We need the body of the robot's wrist. It swings ±135° in a fork 73 mm wide and carries the twist drive and the tool. Datum: where the swing axis y and the twist axis x cross.

On each side a 55 × 72 × 9 bearing sits at 22 to 31, with a 72 mm lip seal outside it, up to 35.5. On +y the swing reducer's cup bolts on at 21: six M4 on a circle of 21 and two 3 mm pins on 23. Its shaft's end runs in a 6 × 13 × 5 bearing at 16 to 21. On −y a mitre gear, under 28 across, reaches in.

Along x a bearing cartridge, 34 across, runs from 25 to 50. A like gear on its shaft reaches in to x = 8 and meshes with the first. The cartridge's flange, 62 across, seats at x = 50; the twist reducer, as wide, stands on it, and eight M3 on 56 hold both.

The swing drive peaks at 43 N·m. It warms by 30 K. Three greased spaces need filling and emptying; the swing reducer's empties through its own cap. 3,000 a year.

Weight at the wrist loads every joint behind it, so the body is A356 aluminium, gravity die cast round a sand core and heat treated to T6. Its seats are then bored from both sides and from the nose.

It is 71 wide, which leaves 1 mm to each cheek. A barrel 82 across surrounds the swing axis, so it clears the fork alike at every angle. A nose 76 high, flattened to the same 71, ends at x = 68 and holds the twist reducer and the cartridge.

The 72 seats are bored to P7, 0.021 to 0.051 under size. When warm, aluminium outgrows steel by 72 × 11 × 10⁻⁶ × 30 = 0.024. The tightest ring keeps 0.051 − 0.024 = 0.027 of its press. The loosest, itself 0.013 under size, is left with 0.024 + 0.013 − 0.021 = 0.016 of play, so the rings are also set in retaining compound.

At the peak, each of the swing reducer's six screws has to hold 43 / 0.0105 / 6 = 0.68 kN. That is about all that an M4's friction gives, so the two reamed pin holes matter.

Drilled ways lead grease to swing reducer, bevels and twist reducer. Shallow slots across both axes take gauge keys, which find zero again.

The part in build123d (millimetres):

```python
"""Wrist body."""

import math
from collections import namedtuple
from functools import cache
from build123d import *

STOCK = 2
DRAFT = 1.2
LEAD_IN = 0.5
WARM_PRESS = {13: 0.012, 16: 0.012, 28: 0.02, 72: 0.05}  # off a bearing's seat in aluminium, by its size (K7, K7, M7, P7), to make up for 30 K of warming; retaining compound holds the loosest rings


def polar(r, angle, at=(0, 0)):
    return at[0] + r * math.cos(math.radians(angle)), at[1] + r * math.sin(math.radians(angle))


def circle_of(count, pcd, first=0, at=(0, 0)):
    return [polar(pcd / 2, first + 360 * k / count, at) for k in range(count)]


def spot(axis, level, at=(0, 0)):
    """The point at that level along an axis; at gives its other two coordinates, in the order x, y, z."""
    place = list(at)
    place.insert("XYZ".index(axis[-1]), level)
    return Vector(*place)


def way(side):
    return spot(side, -1 if side[0] == "-" else 1)


def facing(side, level, at=(0, 0), spin=0):
    """The place of a round piece whose own z points to that side."""
    return Plane(spot(side, level, at), x_dir=(0, 1, 0) if side[-1] == "X" else (1, 0, 0), z_dir=way(side)).location * Rot(0, 0, spin)


def rod(d, axis, a, b, at=(0, 0), d_end=None):
    plane = Plane(facing(("+" if b > a else "-") + axis[-1], a, at))
    return Solid.make_cone(d / 2, d_end / 2, abs(b - a), plane) if d_end else Solid.make_cylinder(d / 2, abs(b - a), plane)


def outline(points, r=0):
    face = Face(Wire.make_polygon(points))
    return face.fillet_2d(r, face.vertices()) if r else face


def oblong(u0, u1, v0, v1, r=0):
    """A rectangle with round corners, or a slot if r is half its width."""
    if r and min(u1 - u0, v1 - v0) <= 2 * r:
        a, b = Vector(u0 + r, v0 + r), Vector(u1 - r, v1 - r)
        ahead = (b - a).normalized() * r
        left = Vector(-ahead.Y, ahead.X)
        return Face(Wire([Edge.make_line(a - left, b - left), Edge.make_three_point_arc(b - left, b + ahead, b + left),
                          Edge.make_line(b + left, a + left), Edge.make_three_point_arc(a + left, a - ahead, a - left)]))
    return outline([(u0, v0), (u1, v0), (u1, v1), (u0, v1)], r)


def laid(shape, axis, level):
    return Pos(spot(axis, level)) * {"X": Plane.YZ, "Y": Plane.XZ, "Z": Plane.XY}[axis[-1]].location * shape


def prism(face, axis, a, b, draft=0, edge=0):
    """A face drawn from level a to level b, narrowing by draft, with its far edge rounded."""
    face, run = laid(face, axis, a), spot(axis, b - a)
    face = face if face.normal_at().dot(run) > 0 else -face
    solid = Solid.extrude_taper(face, run, draft) if draft else Solid.extrude(face, run)
    return solid.fillet(edge, solid.faces().sort_by(Axis((0, 0, 0), run))[-1].edges()) if edge else solid


def parted(face, axis, a, b, draft=DRAFT, edge=0):
    """A prism with draft to both sides of a parting at level 0."""
    return prism(face, axis, 0, a, draft, edge).fuse(prism(face, axis, 0, b, draft, edge))


def spun(profile):
    """A solid of revolution about z from (diameter, z) corners; a third number rounds the corner."""
    face = outline([(d / 2, z) for d, z, *_ in profile])
    for d, z, r in (corner for corner in profile if len(corner) == 3):
        face = face.fillet_2d(r, [face.vertices().sort_by_distance((d / 2, z))[0]])
    return Solid.revolve(Plane.XZ.location * face, 360, Axis.Z)


def steps(*lands):
    """(diameter, z) corners from (diameter, from, to) lands."""
    return [corner for d, a, b in lands for corner in ((d, a), (d, b))]


Seat = namedtuple("Seat", "name side at d top floor fit tilt sharp", defaults=(False, None, False))  # round; fit: H7, with a lead-in unless it is sharp
Pocket = namedtuple("Pocket", "name side box r top floor tilt", defaults=(None,))  # box is (u0, u1, v0, v1)
LeadIn = namedtuple("LeadIn", "name side at d top tilt", defaults=(None,))  # of a seat that is bored from the other side
Holes = namedtuple("Holes", "name side points d top depth kind tilt", defaults=("drill", None))  # drill, blind, flat, ream, tap, tap through


def removed(cut):
    """The solids that a machined feature takes away."""
    out = -1 if cut.side[0] == "-" else 1
    if isinstance(cut, Holes) and cut.kind == "blind":
        solids = [facing(cut.side, cut.top, at) * spun([(0, -cut.depth - 0.3 * cut.d), (cut.d, -cut.depth), (cut.d, 0), (0, 0)]) for at in cut.points]
    elif isinstance(cut, Holes):
        solids = [rod(cut.d, cut.side, cut.top, cut.top - out * cut.depth, at) for at in cut.points]
    elif isinstance(cut, LeadIn):
        solids = [rod(cut.d + 2 * LEAD_IN, cut.side, cut.top, cut.top - out * LEAD_IN, cut.at, d_end=cut.d)]
    elif isinstance(cut, Pocket):
        solids = [prism(oblong(*cut.box, cut.r), cut.side, cut.top, cut.floor)]
    else:
        deep = abs(cut.top - cut.floor)
        mouth = [(cut.d, -LEAD_IN), (cut.d + 2 * LEAD_IN, 0)] if cut.fit and not cut.sharp else [(cut.d, 0)]
        solids = [facing(cut.side, cut.top, cut.at) * spun([(0, -deep), (cut.d, -deep), *mouth, (0, 0)])]
    return [Rot(*cut.tilt).inverse() * solid for solid in solids] if cut.tilt else solids


def machine(cuts):
    """Takes the features from the part that is being built."""
    for cut in cuts:
        add(removed(cut), mode=Mode.SUBTRACT, clean=False)


FORK_HALF = 36.5
ZERO_SLOT = 2  # half the width of the slots across bend and twist, into which a gauge key drops at zero
WRIST_R, WRIST_HALF, WRIST_NOSE_D, WRIST_END = 41, FORK_HALF - 1, 76, 68
PIVOT_BEARING = (55, 72, 9)
TIP_BEARING = (6, 13, 5)
BEND_SEAL = (60, PIVOT_BEARING[1], 4)
PIVOT_SHIM = 0.5
BEND_SEAL_SEAT = WRIST_HALF - BEND_SEAL[2]  # outside each bearing a lip seal keeps the grease in and the grit out
PIVOT_END, BEARING_SEAT = BEND_SEAL_SEAT - PIVOT_SHIM - PIVOT_BEARING[2], 25  # the inner faces of the pivots' bearings, and of the bevel shafts' large ones
FLEX_FACE = PIVOT_END - 1
FLEX_SCREWS = circle_of(6, 21, 30)
FLEX_DOWELS = circle_of(2, 23, 120)
FLEX_D = 44
TIP_SEAT = FLEX_FACE - TIP_BEARING[2]
CARTRIDGE_D = 34
CARTRIDGE_SEAT = 50
TWIST_CASE_D = 62
TWIST_SCREWS = circle_of(8, 56, 22.5)
BEND_GREASE, BEVEL_GREASE, TWIST_GREASE, TWIST_GREASE_Z = (0, 17), (-6, -12), (53.5, 0), 37.6  # in from above; out below, or through the swing reducer's cap


def in_aluminium(bearing):
    return bearing[1] - WARM_PRESS[bearing[1]]


@cache
def wrist_skin():
    with BuildPart() as nose:
        add(facing("+X", 0) * spun([(0, 0), (66, 0), (70, 36), (WRIST_NOSE_D + 3, 43), (WRIST_NOSE_D + 3, 48), (WRIST_NOSE_D, 50), (WRIST_NOSE_D, WRIST_END + 4), (0, WRIST_END + 4)]))
        add(parted(oblong(-10, WRIST_END + 3, -50, 50), "Y", -WRIST_HALF - STOCK, WRIST_HALF + STOCK), mode=Mode.INTERSECT)
    with BuildPart() as skin:
        add([rod(2 * WRIST_R + 1.5, "Y", 0, s * (WRIST_HALF + STOCK), d_end=2 * WRIST_R) for s in (-1, 1)])
        add(nose.part)
    return skin.part


@cache
def wrist_room():
    with BuildPart() as room:
        add(facing("+Y", 0) * spun([(0, -55), (64, -55), (64, -PIVOT_END - STOCK, 3), (22, -PIVOT_END - STOCK), (22, 6, 4), (0, 6)]))
        add(facing("+X", 0) * spun([(0, 0), *steps((21, 0, CARTRIDGE_SEAT + STOCK)), (56, CARTRIDGE_SEAT + STOCK, 3), (56, WRIST_END + 22), (0, WRIST_END + 22)]))
    return room.part


WRIST_CUTS = [
    *[cut for side, s in (("+Y", 1), ("-Y", -1)) for cut in (
        Pocket("side", side, (-54, WRIST_END + 14, -54, 54), 10, s * (WRIST_HALF + 4), s * WRIST_HALF),
        Seat("bearing seat", side, (0, 0), in_aluminium(PIVOT_BEARING), s * WRIST_HALF, s * PIVOT_END, fit=True),
        Seat("flexspline face" if s > 0 else "relief", side, (0, 0), 66, s * PIVOT_END, s * FLEX_FACE))],
    Seat("seat of the bend shaft's bearing", "+Y", (0, 0), in_aluminium(TIP_BEARING), FLEX_FACE, TIP_SEAT, fit=True),
    Holes("its relief", "+Y", [(0, 0)], 10, TIP_SEAT, 1, "flat"),
    Holes("mouth of the bend's grease way", "+Y", [(0, FLEX_D / 2 - 1)], 5, FLEX_FACE, FLEX_FACE - BEND_GREASE[1], "flat"),
    Pocket("zero slot of the twist", "+Y", (WRIST_END - 8, WRIST_END + 6, -ZERO_SLOT, ZERO_SLOT), ZERO_SLOT, WRIST_HALF, WRIST_HALF - 1.5),
    Holes("flexspline screws", "+Y", FLEX_SCREWS, 4, FLEX_FACE, 7, "tap"),
    Holes("flexspline dowels", "+Y", FLEX_DOWELS, 3, FLEX_FACE, 6, "ream"),
    Seat("way of the first bevel", "-Y", (0, 0), 28, -FLEX_FACE, -2),
    Seat("end face", "+X", (0, 0), WRIST_NOSE_D + 8, WRIST_END + 4, WRIST_END),
    Seat("reducer seat", "+X", (0, 0), TWIST_CASE_D, WRIST_END, CARTRIDGE_SEAT, fit=True),
    Seat("cartridge seat", "+X", (0, 0), CARTRIDGE_D, CARTRIDGE_SEAT, BEARING_SEAT - 1, fit=True),
    Seat("way of the second bevel", "+X", (0, 0), 27, BEARING_SEAT - 1, 4),
    Holes("reducer screws", "+X", TWIST_SCREWS, 3, CARTRIDGE_SEAT, 10, "tap"),
    Pocket("zero slot of the bend", "+Z", (-ZERO_SLOT, ZERO_SLOT, WRIST_HALF - 9, WRIST_HALF + 5), ZERO_SLOT, WRIST_R + 1, WRIST_R - 2),
    Pocket("recess", "+Z", (3, 16, -21, -7), 2, WRIST_R + 1, WRIST_R - 3.5),
    Holes("seat of the grease screw", "+Z", [TWIST_GREASE], 12, TWIST_GREASE_Z + 3, 3, "flat"),
    Holes("grease way of the bend", "+Z", [BEND_GREASE], 5, WRIST_R + 1, WRIST_R + 1 - 18, "blind"),
    Holes("grease plug", "+Z", [BEND_GREASE], 6, WRIST_R + 1, 10, "tap"),
    *[cut for side, s in (("+Z", 1), ("-Z", -1)) for cut in (
        Holes("grease way of the bevels", side, [BEVEL_GREASE], 5, s * (WRIST_R + 1), WRIST_R + 1 - 10),
        Holes("grease plug", side, [BEVEL_GREASE], 6, s * (WRIST_R + 1), 10, "tap"),
        Holes("grease way of the twist", side, [TWIST_GREASE], 6, s * (WRIST_NOSE_D / 2 + 0.5), 8, "tap through"))],
]

with BuildPart() as wrist:
    add(wrist_skin())
    add(wrist_room(), mode=Mode.SUBTRACT)
    machine(WRIST_CUTS)

result = wrist.part
```
